Design the back half of an outdoor solar combiner box: 550 V DC inside, no earth bond, IP65, -20 to 45 °C. Datum: middle of the door opening on the rim face; x right, y up, z forward.

- Door: rim 250 x 350 mm, opening 228 x 328. Its 4 mm sponge seal lies 1 mm inside its rim, centred 4.9 outside the opening; squeeze 25 to 40%.
- Hinges: 4.5 mm pins at x -130.5, z 0, y ±115; knuckle gap 20.6.
- Latches: y ±115. Tees 22 x 2.5 at x 117.2, z -4 to -16, pull forward with 220 N. Their necks, 16 wide, pass through the rim from x 121.6 outward and are hot-staked into its face.
- Device panel: M4 screws at (±87.5, ±122.5), in knurled inserts 5 long, melted into 5 mm holes, seats z -106; its rim reaches z -113.8.
- Wall plates: 4.2 mm tapping screws at (±101, ±151).
- Floor, z -36 and -83: M12 entries at x -92 to 40.5, pitch 26.5, and 98; M20 at 69.5.
- Padlock: 3 mm, at (126.5, -53).

The rest weighs 2.4 kg of 4 allowed. 20,000 a year.

The weight budget leaves 1.6 kg. The skin is about 0.22 m², which in 1.2 mm steel weighs 0.22 x 1.2 x 7.85 = 2.1 kg and would need earthing. In 3 mm plastic it is about 0.8 kg, so I mould it in flame-retardant PC-ABS, in a grade UV-stabilised for outdoor use, with 2 degrees of draft. Plain PC-ABS turns brittle in years of sun, and a cracked box would no longer keep rain and fingers from the 550 V.

A lip 2.5 mm high sinks 1.5 mm into the 4 mm sponge, a squeeze of 38%. The rims then meet and stop the door.

The latch tees sit in slots on the outside of the wall, behind the 4 mm flange. There they bear with 220 / (22 x 2.5) = 4 N/mm², and at least 3.3 mm of plastic still separates them from the inside.

The wall plates' screws enter holes 10 mm deep, in bosses that leave 2 mm of plastic in front. Only the sixteen floor entries therefore pierce the sealed space. They lie across the mould's pull, so they are drilled: fourteen at 12.3 mm and two at 20.5 mm.

CAD program (CadQuery, mm):

```python
"""Body, in flame-retardant PC-ABS, UV-stabilised for outdoor use."""

from math import cos, radians, sin, tan
import cadquery as cq

HALF_W, HALF_H, CORNER = 114, 164, 2  # the opening
WALL = 3
DEPTH, DRAFT = 117, 2
FLANGE, FLANGE_T = 11, 4
EDGE = HALF_W + FLANGE
LIP_IN, LIP_OUT, LIP_H = 4.1, 5.7, 2.5  # sealing lip, outward from the opening
LIP_PADS = (-139, -48, 48, 139)
DRIP_L, DRIP_H, DRIP_GAP = 232, 7, 0.6
EYE, EYE_D = (126.5, -53), 4  # for a padlock
WALL_SCREWS = [(x, y) for x in (-101, 101) for y in (-151, 151)]
GROOVE_DEEP, GASKET_T = 5, 4  # the latches squeeze the sponge by 38%, until the rims meet
HINGE_X, HINGES = -130.5, (115, -115)
KNUCKLE_D = 10.4
LUG_L = 20
PIN_D = 4.5
LUG_BORE = PIN_D + 0.2
PLATE_T = 3
PLATE_DEEP = 103
PLATE_SCREWS = [(x, y) for x in (-87.5, 87.5) for y in (-122.5, 122.5)]
LATCHES = (115, -115)
NECK_X, NECK_W, GUSSET_AT = 121.6, 16, 21
TEE_X, TEE_T, TEE_W, SEAT_END = 117.2, 2.5, 22, 16
STAKE = 1  # the neck's end is hot-staked so far into a rebate of the flange
STRING_XS, ENTRY_ROWS = [-92 + 26.5 * i for i in range(6)], (36, 83)
LARGE_X, LARGE_HOLE = 69.5, 20.5  # for an EN 62444 gland M20 x 1.5
SMALL_X, SMALL_HOLE = 98, 12.3  # for an EN 62444 gland or a PV connector, M12


def span(x0, x1, y0, y1, z0, z1):
    """A box between its faces."""
    return cq.Workplane().box(x1 - x0, y1 - y0, z1 - z0, centered=False).translate((x0, y0, z0))


def rim(grow, inset=0):
    """The opening's outline, grown outward; an inset moves the sides but keeps the corner radius."""
    side = grow - inset
    return (
        cq.Sketch()
        .rect(2 * (HALF_W + side), 2 * (HALF_H + side))
        .vertices()
        .fillet(CORNER + grow)
        .reset()
    )


def tub(grow, deep, draft):
    """A drafted block on the opening's outline, with a rounded bottom."""
    end = rim(grow, abs(deep) * tan(radians(draft)))
    return (
        cq.Workplane()
        .placeSketch(rim(grow), end.moved(cq.Location((0, 0, deep))))
        .loft(ruled=True)
        .faces("<Z")
        .edges()
        .fillet(1 + grow)
    )


def pegs(points, z, radius, height, taper=0):
    """Round pegs standing at a level."""
    return (
        cq.Workplane("XY", origin=(0, 0, z))
        .pushPoints(points)
        .circle(radius)
        .extrude(height, taper=taper)
    )


def body_moulding():
    flange = (
        rim(FLANGE)
        .push([EYE])
        .circle(5.5)
        .reset()
        .clean()
        .vertices(cq.selectors.BoxSelector((EDGE - 0.01, EYE[1] - 6, -1), (EDGE + 0.01, EYE[1] + 6, 1)))
        .fillet(6)
        .reset()
    )
    body = tub(WALL, -DEPTH, DRAFT).union(
        cq.Workplane().placeSketch(flange).extrude(-FLANGE_T, taper=1)
    )

    # drip rails over the door's top and bottom edges
    drip = HALF_H + FLANGE + DRIP_GAP
    rail = (
        cq.Workplane("YZ")
        .polyline([
            (drip - 3, 0), (drip - 2.9, -FLANGE_T), (drip + 2.5, -FLANGE_T), (drip + 2.7, 0),
            (drip + 2.5, DRIP_H), (drip + 0.2, DRIP_H), (drip, 0),
        ])
        .close()
        .extrude(DRIP_L / 2, both=True)
        .edges("|X")
        .edges(">Z")
        .fillet(1)
    )
    body = body.union(rail).union(rail.mirror("XZ"))

    # sealing lip
    lip = (
        cq.Workplane().placeSketch(rim(LIP_OUT)).extrude(LIP_H)
        .cut(cq.Workplane().placeSketch(rim(LIP_IN)).extrude(LIP_H))
    )
    pads = (
        cq.Workplane()
        .pushPoints([(side * (HALF_W + LIP_IN - 0.5), y) for side in (-1, 1) for y in LIP_PADS])
        .box(1.6, 12, GROOVE_DEEP - GASKET_T, centered=(True, True, False))
    )
    body = body.union(lip).union(pads)

    lug = (
        cq.Workplane("XZ")
        .center(HINGE_X, 0)
        .circle(KNUCKLE_D / 2)
        .extrude(LUG_L / 2, both=True)
        .union(span(HINGE_X, -HALF_W, -LUG_L / 2, LUG_L / 2, -KNUCKLE_D / 2, 0))
        .cut(cq.Workplane("XZ").center(HINGE_X, 0).circle(LUG_BORE / 2).extrude(LUG_L, both=True))
    )
    for y in HINGES:
        body = body.union(lug.translate((0, y, 0)))

    # latch seats
    seat_end_x = TEE_X + 2 * TEE_T
    seats = (
        cq.Workplane("XY", origin=(0, 0, -FLANGE_T))
        .pushPoints([((HALF_W + seat_end_x) / 2, y) for y in LATCHES])
        .rect(seat_end_x - HALF_W, TEE_W + 2 * TEE_T)
        .extrude(FLANGE_T - SEAT_END, taper=1)
    )
    body = body.union(seats)

    # gussets beside the latches
    gusset = (
        cq.Workplane("XZ")
        .polyline([(HALF_W, 1 - FLANGE_T), (EDGE - 0.5, 1 - FLANGE_T), (HALF_W, -SEAT_END - 4)])
        .close()
        .extrude(1, both=True)
    )
    for y in LATCHES:
        for side in (-1, 1):
            body = body.union(gusset.translate((0, y + side * GUSSET_AT, 0)))

    # T-slots, open to the back
    neck = NECK_W / 2 + 0.2
    slot_end = -FLANGE_T - SEAT_END
    for y in LATCHES:
        body = (
            body
            .cut(span(TEE_X, TEE_X + TEE_T, y - TEE_W / 2, y + TEE_W / 2, slot_end, -FLANGE_T))
            .cut(span(TEE_X, EDGE, y - neck, y + neck, slot_end, -FLANGE_T))
            .cut(span(NECK_X - 0.2, EDGE + 1, y - neck, y + neck, -FLANGE_T, 0))
            .cut(span(NECK_X - STAKE, NECK_X + STAKE, y - neck, y + neck, -STAKE - 0.2, 0))
        )

    body = body.cut(tub(0, WALL - DEPTH, DRAFT))

    # plate bosses
    body = body.union(pegs(PLATE_SCREWS, WALL - DEPTH, 5.2, DEPTH - WALL - PLATE_DEEP - PLATE_T, taper=1))
    body = body.cut(pegs(PLATE_SCREWS, -PLATE_DEEP - PLATE_T, 2.5, -6.5))

    # blind holes for the wall plates' 4.2 tapping screws
    body = body.union(pegs(WALL_SCREWS, WALL - DEPTH, 4.5, 9, taper=1))
    body = body.cut(pegs(WALL_SCREWS, -DEPTH, 1.7, 10))

    return body.cut(pegs([EYE], -2 * FLANGE_T, EYE_D / 2, 4 * FLANGE_T))


def entries(xs, diameter):
    """Cutters through the floor, square to its drafted outer face."""
    draft = radians(DRAFT)
    floor = cq.Plane(origin=(0, -HALF_H - WALL, 0), xDir=(1, 0, 0), normal=(0, -cos(draft), -sin(draft)))
    return (
        cq.Workplane(floor)
        .pushPoints([(x, -y / cos(draft)) for y in ENTRY_ROWS for x in xs])
        .circle(diameter / 2)
        .extrude(1.5 * WALL, both=True)
    )


result = (
    body_moulding()
    .cut(entries(STRING_XS + [SMALL_X], SMALL_HOLE))
    .cut(entries([LARGE_X], LARGE_HOLE))
)
```
